This is the beam inside the left rubber track of a 505 kg slope mower; x runs forward from the machine's origin, z up from the ground, y from the track's own centre plane. It carries two roller bogies, 135 mm wide, on 20 mm pins at x -190 and 115, z 97, each with shocks of 14 kN when a bogie hits its stop; the pins go in from outside and end in a 16 mm step. The idler's 24 mm slide blocks pass through both sides at z 147 and travel from x 359 to 409, and a tensioner between them has a grease valve facing outward at x 148, z 170. Two 50.8 mm square cross members meet the inner side at x -300 and 205, z 156, and a guard rail takes four M8 screws on the outer side at x -315, -130, 55 and 240, z 86. The track's horns leave z 62 to 232 free, the sprocket's tips turn at radius 122 about x -465, z 147, and the idler has radius 105. Stones and mud are constant; 300 a year.

Bogies, idler and tensioner all need support on both sides, and mud must fall out below. A channel open at the bottom does both: 4.76 mm S235, laser cut, folded twice and welded to the cross members.

It is 136 mm wide inside, 0.5 mm clear of the bogies each side, and stands from z 70 to 222, at least 8 mm from the horns. The top runs only from x -335 to 245, so sprocket and idler turn clear of it; the legs go on to x 455 to hold the idler's slots, 24.4 mm wide.

Pin holes are 20 mm in the outer leg and 16 in the inner, so the pin's step stops it going through. They are finished after welding, which would pull them out of line. A 14 kN shock puts 7 kN on 16 × 4.76 mm, or 92 MPa. One of four 52 mm windows in each leg gives access to the grease valve.

The model, in CadQuery:

```python
"""Left track frame."""

import cadquery as cq

WALL = 4.76
BEND_R = 6
WELD_NUT_HOLE = 10.7
TRACK_PITCH = 72
TRACK_LINKS = 34
TEETH = 10
WHEEL_R = 105
CARCASS = 18
LUG_H = 24
WHEEL_Z = WHEEL_R + CARCASS + LUG_H
WHEELBASE = (TRACK_LINKS - TEETH) * TRACK_PITCH / 2
SPROCKET_X = -465
IDLER_X = SPROCKET_X + WHEELBASE
FRAME_HALF, FRAME_LOW, FRAME_TOP, FRAME_REAR, FRAME_FRONT = 68, 70, 222, -335, 245
FRAME_OUT = FRAME_HALF + WALL
FRAME_WINDOWS = [(-200, 162, 52), (-35, 162, 52), (135, 162, 52), (300, 150, 52)]  # x, z, diameter
RAIL_SCREWS, RAIL_Z = [-315 + 185 * k for k in range(4)], 86
BOGIE_X = (-190, 115)
ROLLER_R = 55
ROLLER_Z = LUG_H + CARCASS + ROLLER_R
TENSION_BACK = 40
TENSION_ON = 10
SLIDER_D = 24


def pierce(points, y, diameter, depth=7):
    """Holes through a wall, square to it."""
    return (
        cq.Workplane("XZ", origin=(0, y, 0))
        .pushPoints(points)
        .circle(diameter / 2)
        .extrude(depth, both=True)
    )


side = 1

leg = [(FRAME_REAR, FRAME_TOP), (FRAME_FRONT, FRAME_TOP), (FRAME_FRONT, 204), (335, 190), (438, 180), (455, 163), (455, 128), (375, FRAME_LOW), (-380, FRAME_LOW), (-380, 175), (FRAME_REAR, 204)]

inside = (
    cq.Workplane("XY")
    .box(1000, 2 * FRAME_HALF, FRAME_TOP - WALL, centered=(True, True, False))
    .faces(">Z")
    .edges("|X")
    .fillet(BEND_R)
)
frame = (
    cq.Workplane("XZ")
    .polyline(leg)
    .close()
    .extrude(FRAME_OUT, both=True)
    .faces(">Z")
    .edges("|X")
    .fillet(BEND_R + WALL)
    .cut(inside)
)

for x, z, diameter in FRAME_WINDOWS:
    frame = frame.cut(cq.Workplane("XZ").center(x, z).circle(diameter / 2).extrude(FRAME_OUT + 1, both=True))
frame = frame.cut(
    cq.Workplane("XZ")
    .center(IDLER_X + (TENSION_ON - TENSION_BACK) / 2, WHEEL_Z)
    .slot2D(TENSION_BACK + TENSION_ON + SLIDER_D + 0.4, SLIDER_D + 0.4)
    .extrude(FRAME_OUT + 1, both=True)
)

frame = (
    frame.cut(pierce([(x, ROLLER_Z) for x in BOGIE_X], side * FRAME_OUT, 20))
    .cut(pierce([(x, ROLLER_Z) for x in BOGIE_X], -side * FRAME_OUT, 16))
    .cut(pierce([(x, RAIL_Z) for x in RAIL_SCREWS], side * FRAME_OUT, WELD_NUT_HOLE))
)

result = frame
```
